A welding robot carries its wire feeder behind the elbow. The elbow offers only a narrow lug, and the feeder is much wider, so a carrier is needed between them.

Datum: the front M10 thread in the lug's flat top.
- Lug: 36 mm wide, from 71 mm behind to 55 mm ahead. A second M10 thread lies 55 mm behind the first; both are 20 mm deep.
- Feeder: an insulating sole, 92 mm wide, from 119 mm behind to 61 mm ahead. It has M6 threads, 10 mm deep, at 15 mm ahead and 85 mm behind, 34 mm to each side.
- The sole has recesses for M10 heads, 11 mm deep.
- The feeder weighs about 5 kg, centred some 100 mm up. Fast moves load it with 150 N in any direction.
- Spatter and dust. 400 a year.

The feeder's screws lie 16 mm outside the lug, so the carrier works mainly in bending across its width. Sideways, 150 N at 100 mm height makes 15 N m, or 220 N at each row of screws. On the side that is pulled up, the 3 mm plate lifts off the lug and is held only by the two M10 heads, each 16 mm wide, so the lever there is 34 - 8 = 26 mm. Even if only the 32 mm of plate at the heads carried it, that would give 220 × 26 / (32 × 3² / 6) = 119 MPa, about half the yield point of S235.

Lengthwise the plate overhangs the lug by 74 mm at the rear. Both long edges are bent up to 24 mm to stiffen it there. The channel is 112 mm wide, so the 92 mm sole lies on the flat and clears the bends by 3 mm a side.

S235 sheet, laser-cut and bent twice, needs no tooling and is powder-coated. All six holes are plain clearance holes, cut in the flat: two of 11 mm for the lug and four of 6.6 mm for the feeder.

The model, in FreeCAD:

```python
"""Feeder tray. Its underside lies on z = 0, +x points ahead, and the front M10 thread is at x = -85, y = 0."""

import FreeCAD as App
import Part
from FreeCAD import Vector

CLEAR = {3: 3.4, 4: 4.5, 5: 5.5, 6: 6.6, 8: 9, 10: 11, 16: 18}


def square(width, height, centre=(0, 0)):
    return [(centre[0] + u * width / 2, centre[1] + v * height / 2) for u, v in ((-1, -1), (1, -1), (1, 1), (-1, 1))]


def prism(half, bottom, radius):
    """A block along the tray, up to its rim, with its two long bottom edges rounded."""
    block = Part.makeBox(TRAY_X[1] - TRAY_X[0], 2 * half, TRAY_H - bottom, Vector(TRAY_X[0], -half, bottom))
    edges = [
        e for e in block.Edges
        if abs(e.CenterOfMass.z - bottom) < 1e-6 and abs(abs(e.CenterOfMass.y) - half) < 1e-6
    ]
    return block.makeFillet(radius, edges)


# spots, thread size
FEEDER_THREADS = ([(-140, 0), (-85, 0)], 10)
TRAY_X, TRAY_HALF, TRAY_T, TRAY_BEND, TRAY_H = (-230, -34), 56, 3, 4, 24
FEEDER_FEET = (square(100, 68, (-120, 0)), 6)

w, t, r = TRAY_HALF, TRAY_T, TRAY_BEND
tray = prism(w, 0, r + t).cut(prism(w - t, t, r))
for spots, d in (FEEDER_THREADS, FEEDER_FEET):
    for x, y in spots:
        tray = tray.cut(Part.makeCylinder(CLEAR[d] / 2, t + 2, Vector(x, y, -1)))

result = tray
Part.show(result)
```
